This is the long curved top of a casket lid, which one person must lift by hand.
- Datum: mid-length, on the line of the outer lower edges. Side mouldings carry these edges 335 mm either side of the centre line, and their seats are cut to suit. End mouldings lie 1,027 mm from the middle.
- At each end a separate sloping panel rises from the end moulding. In plan it runs from the two corners to a point 335 mm in. The surfaces must meet without a step.
- A flat padded board inside reaches 220 mm either side of the centre line and 80 mm up.
- A vault roof is 232 mm above the datum; keep at least 30 mm below it.
- Mass at most 10 kg.
- Polished red-brown outside, used indoors and briefly in rain.
- 300 a year.

Mass rules out solid wood of any useful thickness. I glue cherry-faced plies over a curved form to a 9 mm shell, which comes to about 8 kg; 12 mm would be nearly 11 kg.

The arch rises 182 mm over its 335 mm half width, a radius of 399 mm. That leaves 50 mm under the vault roof, and at the edge of the padded board the inside is still 25 mm above it.

One radius along the whole length means one form. The end panels are as deep in plan as the crown's half width, so if they are bent to the same radius, both surfaces meet on straight 45 degree lines. The crown therefore gets a plain vee routed in each end, with its point rounded to 8 mm for the cutter. The long edges are cut square to the shell, so they bear on the mouldings over the full 9 mm.

The model, in OpenSCAD:

```openscad
// Crown.

$fn = 96;
ARC_STEPS = 128;  // facets along the bent shell

LENGTH = 2108;
WIDTH = 724;
SHELL = 9;  // cherry-faced plies, glued over a curved form
APEX_R = 8;  // the point of a pie is rounded for the cutter
EAVE_IN = 27;
CROWN_RISE = 182;
CROWN_HALF = WIDTH / 2 - EAVE_IN;
CROWN_END = LENGTH / 2 - EAVE_IN;
OVERRUN = 20;  // the barrel starts overlong; the pies trim it to length

function arch_radius(half, rise) = (half^2 + rise^2) / (2 * rise);

// Points about the origin, from angle -a to a off the vertical.
function arc(r, a) = [
    for (i = [0:ARC_STEPS])
        let (t = a * (2 * i / ARC_STEPS - 1))
        r * [sin(t), cos(t)]
];

// Section of a bent shell whose outer eaves lie on the first axis; its edges are square to it.
module arch(half, rise) {
    r = arch_radius(half, rise);
    a = atan2(half, r - rise);
    translate([0, rise - r])
        polygon(concat(arc(r, a), arc(r - SHELL, -a)));
}

// A pie's cutter, apex at the origin; crown and pie share a radius, so they meet at 45 degrees.
module wedge(reach, height) {
    apex_x = APEX_R * sqrt(2);
    linear_extrude(2 * height, center = true)
        hull() {
            translate([apex_x, 0]) circle(APEX_R);
            polygon([[apex_x, 0], [reach, -reach], [reach, reach]]);
        }
}

module pie() {
    translate([CROWN_END - CROWN_HALF, 0, 0])
        wedge(CROWN_HALF + 2 * OVERRUN, 2 * CROWN_RISE);
}

difference() {
    rotate([90, 0, 90])
        linear_extrude(2 * (CROWN_END + OVERRUN), center = true)
            arch(CROWN_HALF, CROWN_RISE);
    pie();
    mirror([1, 0, 0]) pie();
}
```
